The right wing of a drone needs its aileron. Distances run from the hinge axis and from the middle of the span.

- The wing's opening is 784 mm long. Its skins end 0.5 mm ahead of the axis, with their insides about 6.5 mm above and below it. A wall stands 7.5 mm ahead; the wing's trailing edge lies 50 mm behind.
- Three pin hinges at 0 and ±330 mm: knuckle 4.4 mm across, and a 3 mm round shank that ends 20 mm behind the axis.
- A control horn sits underneath. Its two M3 screws stand 13 mm behind the axis, 33 and 57 mm inboard of the middle, square to the underside, with their nuts below.
- Travel ±20°. At 25 m/s the air load is about 15 N, and the horn applies 0.4 N m.
- Outdoors, rough handling; 200 a year.

A long, thin wedge under 15 N doesn't need a built-up structure. I saw it from solid spruce and paint it: about 130 g, with no thin skin to puncture, and it holds hinges and screws anywhere without inserts.

It is 780 mm long, with 2 mm free at each end. The section is 12 mm thick on the hinge axis, 0.5 mm inside the skins on either side, and tapers to 2.2 mm at the trailing edge. The nose reaches 5 mm ahead and narrows to 5.2 mm; its corners swing at a radius of 5.6 mm, so they clear the wall.

At each hinge an 8 mm recess goes in to 2.5 mm behind the axis and gives the knuckle room. A 3.1 mm bore continues to 21 mm for the glued shank. The horn's screws enter from above in countersinks deep enough to bury their heads in the upper face.

The model, in CadQuery:

```python
"""Starboard aileron."""

import math
import cadquery as cq

AILERON_L = 780
SURFACE = ((5, 2.6), (0, 6), (-50, 1.1))  # half section from the hinge axis: nose, shoulder, trailing edge
HINGE_INSET = 60
HINGE_RECESS = 8
RECESS_FLOOR = 2.5
HINGE_SHANK = 20
HORN_AT = -13
HORN_Y = 25
HORN_SCREWS = (8, 32)
HEAD_R, SINK_ABOVE = 3.4, 1.5  # the horn screws' countersinks run on above their heads
CLEAR = {2: 2.4, 3: 3.4, 4: 4.5, 6: 6.6}  # clearance holes

SURFACE_SECTION = [*SURFACE, *((x, -z) for x, z in SURFACE[::-1])]


def horn_screws():
    """On the surface: the heads of the two screws that hold its horn."""
    (_, (_, shoulder), (chord, edge)) = SURFACE
    wedge = math.atan((shoulder - edge) / -chord)
    z = -shoulder - HORN_AT * math.tan(wedge)
    on_surface = cq.Location((HORN_AT, HORN_Y, z), (0, 1, 0), math.degrees(wedge))
    depth = 2 * abs(z) - 0.5
    return [on_surface * cq.Location((0, y, depth)) for y in HORN_SCREWS]


def turned(profile):
    """A profile of (radius, z) turned about z."""
    return cq.Workplane("XZ").polyline(profile).close().revolve(360, (0, 0), (0, 1))


r, q, floor, end = HINGE_RECESS / 2, 1.55, -RECESS_FLOOR, -HINGE_SHANK - 1
seat = turned(
    [(0, end - 0.6 * q), (q, end), (q, floor - 0.6 * (r - q)), (r, floor), (r, 8), (0, 8)]
).rotate((0, 0, 0), (0, 1, 0), 90)  # a hinge's two drilled steps

hole_r, sink_r = CLEAR[3] / 2, HEAD_R + SINK_ABOVE
countersink = turned(
    [(0, -20), (hole_r, -20), (hole_r, hole_r - sink_r), (sink_r, 0), (sink_r, 20), (0, 20)]
)

strip = cq.Workplane("XZ").polyline(SURFACE_SECTION).close().extrude(AILERON_L / 2, both=True)
for y in (HINGE_INSET - AILERON_L / 2, 0, AILERON_L / 2 - HINGE_INSET):
    strip = strip.cut(seat.translate((0, y, 0)))
for head in horn_screws():
    strip = strip.cut(countersink.val().moved(head * cq.Location((0, 0, SINK_ABOVE))))

result = strip
```
